A hinged gate on a film carriage closes with a sprung bolt, and we need the piece that catches it. It sits under the carriage's flat roof plate. Depths are below the roof's underside, distances inward from the roof's outer edge.

The bolt is 8 mm across and points up. With the gate shut, its axis is 22 mm in and its tip 1 mm below the roof. It can be pushed down by 8 mm. The gate swings in from outside, nearly level at that height, and should latch when pushed, with nobody touching the bolt.

An inductive safety sensor, 12 mm across, looks down from the roof along the bolt's axis. It must see the bolt and nothing else. Film tension pulls the gate outward with up to 300 N at the bolt. 200 a year.

The sensor would see metal round the bolt, so the strike is plastic. Acetal also lets the steel bolt slide up a ramp without grease.

It is 7.5 mm thick. The bolt then stands 6.5 mm in its 9 mm hole, and when pulled down fully it clears the strike by 1.5 mm. At 300 N the pressure in the hole is 300/(8 × 6.5) = 6 MPa, which acetal bears.

The outer side rises at 30° from 0.5 mm thickness at the roof's edge. The incoming bolt meets this ramp below its thin end and is pressed down. About 5 mm of flat remains between ramp and hole.

The section is the same all along, so I saw 44 mm lengths from a bevelled strip and drill them. Two M5 screws, 15 mm to either side of the bolt, hold it to the roof.

CAD program (build123d, mm):

```python
"""Gate strike. x runs outward, with the roof's outer edge at x = 319; y runs up from the roof's underside, z along the edge from the bolt's axis."""

import math
from build123d import *

X, Y, Z = Vector(1, 0, 0), Vector(0, 1, 0), Vector(0, 0, 1)
SIDES = (-1, 1)  # left, right
CUT = Mode.SUBTRACT
CLEAR = {3: 3.4, 4: 4.5, 5: 5.5, 6: 6.6, 8: 9, 10: 11}  # ISO 273 medium


def at(point, axis=Z, across=None):
    """A place with its z along axis."""
    return Location(Plane(origin=Vector(point), x_dir=across, z_dir=axis))


CAR_X = (149, 319)
CAR_ROOF = 628
SLOW = Vector(215, -77.5)
GATE_BOLT = Vector(297, SLOW.Y)
STRIKE_X, STRIKE_W, STRIKE_T, STRIKE_RAMP = 282, 44, 7.5, 30
STRIKE_SCREWS = [at(GATE_BOLT + Vector(0, s * 15, CAR_ROOF - STRIKE_T), -Z) for s in SIDES]


def outline(*corners):
    """A closed sketch through corners (u, v), or (u, v, radius) where one is rounded."""
    points, edges, ends = [Vector(tuple(c)[:2]) for c in corners], [], []
    for k, corner in enumerate(corners):
        p, radius = points[k], tuple(corner)[2] if len(tuple(corner)) > 2 else 0
        back, on = (points[k - 1] - p).normalized(), (points[(k + 1) % len(points)] - p).normalized()
        half = math.radians(back.get_angle(on)) / 2
        reach = radius / math.tan(half)
        ends.append((p + back * reach, p + (back + on).normalized() * (radius / math.sin(half) - radius) if radius else p, p + on * reach))
    for (a, b, c), following in zip(ends, ends[1:] + ends[:1]):
        if (a - c).length > 1e-6:
            edges.append(Edge.make_three_point_arc(a, b, c))
        if (c - following[0]).length > 1e-6:
            edges.append(Edge.make_line(c, following[0]))
    face = Face(Wire(edges))
    return face if face.normal_at().Z > 0 else -face


def about(middle, size):
    return middle - size / 2, middle + size / 2


def slab(sketch, axis, a, b, mode=Mode.ADD):
    """Extrudes a sketch from a to b along X (drawn in y, z), Y (x, z) or Z (x, y)."""
    plane = Plane.YZ.offset(a) if axis == X else Plane.XZ.offset(-a) if axis == Y else Plane.XY.offset(a)
    extrude(plane * sketch, amount=abs(b - a), dir=axis * math.copysign(1, b - a), mode=mode)


def holes(places, d, depth, start=0):
    """Holes into the work under each place. A hole of a screw's own diameter is tapped."""
    with Locations(*[(p if isinstance(p, Location) else Pos(p)) * Pos(0, 0, -start) for p in places]):
        Cylinder(d / 2, depth, align=(Align.CENTER, Align.CENTER, Align.MAX), mode=CUT)


STRIKE = [(STRIKE_X, 0), (STRIKE_X, -STRIKE_T), (CAR_X[1] - (STRIKE_T - 0.5) / math.tan(math.radians(STRIKE_RAMP)), -STRIKE_T), (CAR_X[1], -0.5), (CAR_X[1], 0)]

with BuildPart() as strike:
    slab(outline(*STRIKE), Z, *about(0, STRIKE_W))
    holes([at((GATE_BOLT.X, 0, 0), Y)], CLEAR[8], STRIKE_T)
    holes([at((GATE_BOLT.X, 0, p.position.Y - GATE_BOLT.Y), Y) for p in STRIKE_SCREWS], CLEAR[5], STRIKE_T)

result = strike.part
```
